A small servo needs its upper shell, which also hangs it in the model; heights count from the servo's floor, y from its centre toward the lead. It closes on a shell of 15.75 x 30.75 mm at z 18, whose lip of 13.85 x 28.85 mm enters it by 0.7 mm, and by 2 mm along the sides, and holds a 6 x 10 x 2.5 bearing (y 7.6, underside z 26.1) and two bronze bushes, 2.7 mm across and 1.1 long, with mouths at z 25.6 and y -1 and -7.9. Gears below reach z 25.45; a lug on the output, 2 mm wide, 6.4 mm long and up to z 25.5, must be stopped 90° either side of +y against 0.3 N m. Screws of 1.6 mm come from below at (±6.1, ±13.6) to z 23.4, the spline must be free above z 30, and the tray's rubber mounts want 2 mm tabs at z 21 with 4.4 mm holes on 38.6 x 8, open endward by 2.6. The bearing takes 60 N. A label of 11.2 x 7 x 0.1 mm is glued into the roof at y -6.2. Yearly need: 30,000.

Bearing, bushes, stops and tabs all belong to one shell, so I mould it in PA6-GF30 with a 0.9 mm roof. The mould parts under the tabs.

The bearing enters from below into a collar 11.8 mm across. Twelve crush ribs start 0.1 mm tight on the diameter and take up the mould's scatter, and the shoulder above touches only the outer ring. Bosses of 4.3 mm hold the bushes and stand back 0.15 mm, so a gear that floats up rubs on bronze.

The two stops are blocks tied to the side walls. They are cut back for the bearing to pass, so the lug meets them between about 5 and 6.4 mm from the axis. That makes 0.3 / 0.0057 = 53 N on some 2 mm², or 26 MPa.

The tabs are forked for the mounts, and a 0.8 mm gusset on each stiffens it. Pilot holes of 1.25 mm take the screws' threads.

The model, in build123d:

```python
"""Top case."""

from collections import namedtuple
from math import radians, tan
from build123d import *

CASE_W, CASE_L, CASE_R = 16, 31, 1.2  # at the lower seam, where the case is widest
WALL = 0.9
DRAFT = 0.5
INSIDE_R = 0.3
LOWER_SEAM_Z = 3.5
UPPER_SEAM_Z = 18
TAPER = 2 * (UPPER_SEAM_Z - LOWER_SEAM_Z) * tan(radians(DRAFT))
TOP_W, TOP_L = CASE_W - TAPER, CASE_L - TAPER
LEAD_IN, CHAMFER, SINK = 0.3, 0.1, 0.2  # lead-ins of seats and of small parts; how far a feature is sunk into the wall it grows from
ROOF_Z, ROOF_EDGE = 27.3, 0.8
SLOPE_Y, SLOPE = -1.8, 9  # where the roof starts to fall toward the motor end, and its angle
BEVEL_Y, BEVEL = 13.2, 30  # the short bevel at the cable end
PAD_W, PAD_FRONT_Y, PAD_R, PAD_FOOT_Z, PAD_DRAFT, PAD_EDGE = 13.3, -11.2, 1.2, 25, 2, 0.3
PLATEAU_W, PLATEAU_Z, PLATEAU_BACK_Y, PLATEAU_R, PIN_PAD_D = 13.4, 27.7, 15.2, 1.2, 2.4
BOSS_FOOT_D, BOSS_TOP_D, BOSS_Z = 13, 11, 29.5
RING_D, RING_Z, RING_EDGE, SHAFT_HOLE_D = 9.7, 30, 0.3, 6.3
LABEL_W, LABEL_L, LABEL_T, LABEL_R, LABEL_Y, LABEL_PLAY = 11.2, 7, 0.1, 0.5, -6.2, 0.15
TAB_Z, TAB_T, TAB_SPAN, TAB_END_W, TAB_R = 21, 2, 43.7, 15.5, 1.1
MOUNT_X, MOUNT_Y, MOUNT_D, MOUNT_SLOT = 8, 38.6, 4.4, 2.6  # takes the maker's rubber mounts
EDGE_R, FORK_TIP_R, PLATEAU_EDGE = 0.2, 0.3, 0.15
GUSSET_T, GUSSET_L, GUSSET_ROOT_H, GUSSET_TIP_H = 0.8, 5.2, 1.2, 0.5
Gear = namedtuple("Gear", "module teeth shift thinning tip_d face pressure_angle root_fillet", defaults=[20, 0.35])
FIRST_PINION = Gear(0.3, 9, 0.5, 0, 3.55, 2.2)
SECOND_PINION = Gear(0.3, 11, 0.4, 0.025, 4.1, 4)
THIRD_WHEEL = Gear(0.3, 35, -0.4, 0.015, 10.85, 1.4)  # tempered steel: its flanks see 1130 MPa at stall, 660 at the rated torque
THIRD_PINION = Gear(0.5, 10, 0.1, 0.26, 5.8, 4.95, 25)
OUTPUT_Y, OUTPUT_CENTRES = 7.6, 8.6
MIDDLE_Y = OUTPUT_Y - OUTPUT_CENTRES
MOTOR_Y = MIDDLE_Y - THIRD_WHEEL.module * (THIRD_WHEEL.teeth + SECOND_PINION.teeth) / 2
FIRST_RECESS_H = 0.7
BUSH_D, BUSH_L, BUSH_BOSS_D, BUSH_PROUD = 2.7, 1.1, 4.3, 0.15
PRESS = 0.02  # of a knurled seat, before its knurl is raised
CRUSH, CRUSH_RIB_R, RIB_RELIEF = 0.1, 0.25, 0.04  # moulded seats grip by ribs, which take up the mould's scatter
WELL_Z = 16
END_PLAY = 0.15  # of each idle gear along its pin
UNDER = 0.2
FIRST_WHEEL_Z = WELL_Z + UNDER
FIRST_Z = FIRST_WHEEL_Z + FIRST_RECESS_H
THIRD_Z = FIRST_Z + FIRST_PINION.face
THIRD_WHEEL_Z = THIRD_Z + THIRD_PINION.face
BUSH_Z = THIRD_WHEEL_Z + THIRD_WHEEL.face + END_PLAY
CEILING_Z = ROOF_Z - WALL
Bearing = namedtuple("Bearing", "bore outside width")
UPPER_BEARING = Bearing(6, 10, 2.5)
UPPER_BEARING_Z = 26.1
COLLAR_D = 11.8
UPPER_RIBS = 12
LUG_W = 2
STOP_T = 1.6
STOP_X = 4
SCREW_X = 6.1
SCREW_Y = 13.6
SCREW_L = 22
SCREW_HOLE = 1.8
SCREW_PILOT = 1.25
SCREW_BOSS_R = 1.6
HEAD_Z = 1.4
TIP_ROOM = 0.55
UP = (Align.CENTER, Align.CENTER, Align.MIN)
DOWN = (Align.CENTER, Align.CENTER, Align.MAX)
CORNERS = [(sx * SCREW_X, sy * SCREW_Y) for sx in (-1, 1) for sy in (-1, 1)]
PIN_YS = (MIDDLE_Y, MOTOR_Y)


def level(z):
    return Plane.XY.offset(z)


def half_section(*points):
    """A closed profile of (radius, height) points, to be revolved about z."""
    with BuildSketch(Plane.XZ) as profile:
        with BuildLine():
            Polyline(*points, close=True)
        make_face()
    return profile.sketch


def ribbed_seat(bearing, ribs):
    """The hollow of a moulded seat with crush ribs, for an outer ring that enters at z = 0."""
    grip_r = (bearing.outside - CRUSH) / 2
    with BuildPart() as seat:
        with BuildSketch():
            Circle((bearing.outside + RIB_RELIEF) / 2)
            with PolarLocations(grip_r + CRUSH_RIB_R, ribs, start_angle=90):
                Circle(CRUSH_RIB_R, mode=Mode.SUBTRACT)
        extrude(amount=bearing.width)
        Cone(grip_r + LEAD_IN, grip_r - CHAMFER, LEAD_IN + CHAMFER, align=UP)
    return seat.part


def corner_blocks(z, radius):
    """Four blocks that fill the case's corners, each rounded about its screw."""
    reach = 3 * radius
    with BuildSketch(level(z)) as blocks:
        with Locations(*[(x + (reach / 2 - radius) * x / SCREW_X, y + (reach / 2 - radius) * y / SCREW_Y) for x, y in CORNERS]):
            RectangleRounded(reach, reach, radius)
    return blocks.sketch


def drafted_room(z, height, width, length, column_r, angle=DRAFT):
    """The inside of the shell as a solid, narrowing upward: a rectangle less the four screw columns."""
    with BuildPart() as room:
        with BuildSketch(level(z)):
            Rectangle(width, length)
        extrude(amount=height, taper=angle)
        extrude(corner_blocks(z, column_r), amount=height, taper=-angle, mode=Mode.SUBTRACT)
    return room.part


inner_w, inner_l = TOP_W - 2 * WALL, TOP_L - 2 * WALL
tab_top = TAB_Z + TAB_T
fall = tan(radians(SLOPE))
seat_top = UPPER_BEARING_Z + UPPER_BEARING.width
seat_r = UPPER_BEARING.outside / 2
output_axis = Axis((0, OUTPUT_Y, 0), (0, 0, 1))
with BuildPart() as case:
    # Skirt, and the drafted body with its sloping roof
    with BuildSketch(level(TAB_Z)) as plan:
        RectangleRounded(TOP_W, TOP_L, CASE_R)
    extrude(amount=ROOF_Z - TAB_Z, taper=DRAFT)
    with BuildSketch(Plane.YZ):
        Polygon((SLOPE_Y, ROOF_Z), (-CASE_L, ROOF_Z), (-CASE_L, ROOF_Z - fall * (CASE_L + SLOPE_Y)), align=None)
        Polygon((BEVEL_Y, ROOF_Z), (CASE_L, ROOF_Z - tan(radians(BEVEL)) * (CASE_L - BEVEL_Y)), (CASE_L, ROOF_Z), align=None)
    extrude(amount=CASE_W, both=True, mode=Mode.SUBTRACT)
    roof = [face for face in case.faces() if face.normal_at().Z > 0.5]
    fillet([edge for face in roof for edge in face.edges() if abs(edge.center().X) > 1 or edge.center().Z < ROOF_Z - 0.1], ROOF_EDGE)
    extrude(plan.sketch, amount=UPPER_SEAM_Z - TAB_Z)
    chamfer(case.edges().group_by(Axis.Z)[0], CHAMFER)
    # Level pad for the label, with a blended rim
    with BuildPart() as pad:
        with BuildSketch(level(PAD_FOOT_Z)):
            with Locations((0, PAD_FRONT_Y)):
                RectangleRounded(PAD_W, OUTPUT_Y - PAD_FRONT_Y, PAD_R, align=(Align.CENTER, Align.MIN))
        extrude(amount=ROOF_Z - PAD_FOOT_Z, taper=PAD_DRAFT)
        fillet(pad.edges().group_by(Axis.Z)[-1], PAD_EDGE)
    # Plateau round the output, with a round pad over the middle pin
    with BuildSketch(level(PAD_FOOT_Z)):
        with Locations((0, MIDDLE_Y)):
            RectangleRounded(PLATEAU_W, PLATEAU_BACK_Y - MIDDLE_Y, PLATEAU_R, align=(Align.CENTER, Align.MIN))
            Circle(PIN_PAD_D / 2)
    extrude(amount=PLATEAU_Z - PAD_FOOT_Z)
    chamfer(case.edges().group_by(Axis.Z)[-1], PLATEAU_EDGE)
    # Stepped boss
    boss = half_section((0, PLATEAU_Z), (BOSS_FOOT_D / 2, PLATEAU_Z), (BOSS_TOP_D / 2, BOSS_Z), (RING_D / 2, BOSS_Z), (RING_D / 2, RING_Z), (0, RING_Z))
    revolve(Pos(0, OUTPUT_Y) * boss, output_axis)
    fillet(case.edges().group_by(Axis.Z)[-1], RING_EDGE)
    # Forked tabs with their gussets
    with BuildPart() as tabs:
        with BuildSketch(level(TAB_Z)) as tab:
            root_y, end_y, root_x = TOP_L / 2 - CASE_R, TAB_SPAN / 2, TOP_W / 2 - 0.05
            Polygon((-root_x, root_y), (root_x, root_y), (TAB_END_W / 2, end_y), (-TAB_END_W / 2, end_y), align=None)
            fillet(tab.vertices().group_by(Axis.Y)[-1], TAB_R)
            with Locations((-MOUNT_X / 2, MOUNT_Y / 2), (MOUNT_X / 2, MOUNT_Y / 2)):
                Circle(MOUNT_D / 2, mode=Mode.SUBTRACT)
                Rectangle(MOUNT_SLOT, MOUNT_D, align=(Align.CENTER, Align.MIN), mode=Mode.SUBTRACT)
            fillet([v for v in tab.vertices() if v.Y > MOUNT_Y / 2 and abs(abs(abs(v.X) - MOUNT_X / 2) - MOUNT_SLOT / 2) < 0.01], FORK_TIP_R)
        extrude(amount=TAB_T)
        fillet([edge for edge in tabs.edges().group_by(Axis.Z)[-1] if edge.center().Y > TOP_L / 2], EDGE_R)
        mirror(about=Plane.XZ)
    with BuildPart() as gussets:
        with BuildSketch(Plane.YZ):
            wall_y, foot_z = TOP_L / 2 - SINK, TAB_Z + TAB_T / 2
            Polygon((wall_y, foot_z), (wall_y + GUSSET_L + SINK, foot_z), (wall_y + GUSSET_L, tab_top + GUSSET_TIP_H), (wall_y, tab_top + GUSSET_ROOT_H), align=None)
        extrude(amount=GUSSET_T / 2, both=True)
        fillet([edge for edge in gussets.edges() if edge.center().Y > TOP_L / 2 and edge.center().Z > TAB_Z + TAB_T / 2 + CHAMFER], EDGE_R)
        mirror(about=Plane.XZ)
    # Gear room: it follows the slope, and rises again under the label pad
    with BuildPart(mode=Mode.SUBTRACT):
        add(drafted_room(UPPER_SEAM_Z, CEILING_Z - UPPER_SEAM_Z, inner_w, inner_l, SCREW_BOSS_R))
        with BuildSketch(Plane.YZ):
            Polygon((SLOPE_Y, CEILING_Z), (-CASE_L, CEILING_Z), (-CASE_L, CEILING_Z - fall * (CASE_L + SLOPE_Y)), align=None)
        extrude(amount=CASE_W, both=True, mode=Mode.SUBTRACT)
        with BuildSketch(level(tab_top)):
            with Locations((0, PAD_FRONT_Y + WALL - 0.1)):
                RectangleRounded(PAD_W - 2 * WALL, OUTPUT_Y - PAD_FRONT_Y, INSIDE_R, align=(Align.CENTER, Align.MIN))
        extrude(amount=CEILING_Z - tab_top, taper=DRAFT)
    # Bearing collar, bush bosses and the two stops
    with BuildSketch(level(UPPER_BEARING_Z)):
        with Locations((0, OUTPUT_Y)):
            Circle(COLLAR_D / 2)
        with Locations((0, MIDDLE_Y)):
            Rectangle(BUSH_D, BUSH_BOSS_D, align=(Align.CENTER, Align.MIN))
        with Locations((0, MOTOR_Y)):
            Rectangle(BUSH_D, MOTOR_Y - PAD_FRONT_Y - WALL / 2, align=(Align.CENTER, Align.MAX))
    extrude(amount=CEILING_Z + SINK - UPPER_BEARING_Z)
    with Locations(*[(0, y, BUSH_Z + BUSH_PROUD) for y in PIN_YS]):
        Cylinder(BUSH_BOSS_D / 2, CEILING_Z - BUSH_Z, align=UP)
    with BuildSketch(level(THIRD_WHEEL_Z)):
        with Locations((STOP_X, OUTPUT_Y - LUG_W / 2)):
            Rectangle(inner_w / 2 + SINK - STOP_X, STOP_T, align=(Align.MIN, Align.MAX))
        mirror(about=Plane.YZ)
    extrude(amount=CEILING_Z + SINK - THIRD_WHEEL_Z)
    # Ribbed seat whose shoulder touches the bearing's outer ring only; the stops are cut back to let the bearing pass
    with Locations((0, OUTPUT_Y, UPPER_BEARING_Z)):
        add(ribbed_seat(UPPER_BEARING, UPPER_RIBS), mode=Mode.SUBTRACT)
        Cylinder(seat_r + CHAMFER, UPPER_BEARING_Z - THIRD_WHEEL_Z, align=DOWN, mode=Mode.SUBTRACT)
    relief = half_section((0, seat_top), (seat_r - 0.6, seat_top), (seat_r - 0.9, RING_Z - WALL), (SHAFT_HOLE_D / 2, RING_Z - WALL), (SHAFT_HOLE_D / 2, RING_Z), (0, RING_Z))
    revolve(Pos(0, OUTPUT_Y) * relief, output_axis, mode=Mode.SUBTRACT)
    with Locations(*[(0, y, BUSH_Z) for y in PIN_YS]):
        Cylinder((BUSH_D - PRESS) / 2, BUSH_L, align=UP, mode=Mode.SUBTRACT)
    # Pilot holes for the case screws
    with Locations(*[(x, y, UPPER_SEAM_Z) for x, y in CORNERS]):
        Cylinder(SCREW_PILOT / 2, HEAD_Z + SCREW_L + TIP_ROOM - UPPER_SEAM_Z, align=UP, mode=Mode.SUBTRACT)
        Cone(SCREW_HOLE / 2, SCREW_PILOT / 2, LEAD_IN, align=UP, mode=Mode.SUBTRACT)
    # Recess for the label
    with BuildSketch(level(ROOF_Z - LABEL_T)):
        with Locations((0, LABEL_Y)):
            RectangleRounded(LABEL_W + 2 * LABEL_PLAY, LABEL_L + 2 * LABEL_PLAY, LABEL_R + LABEL_PLAY)
    extrude(amount=LABEL_T, mode=Mode.SUBTRACT)

result = case.part
```
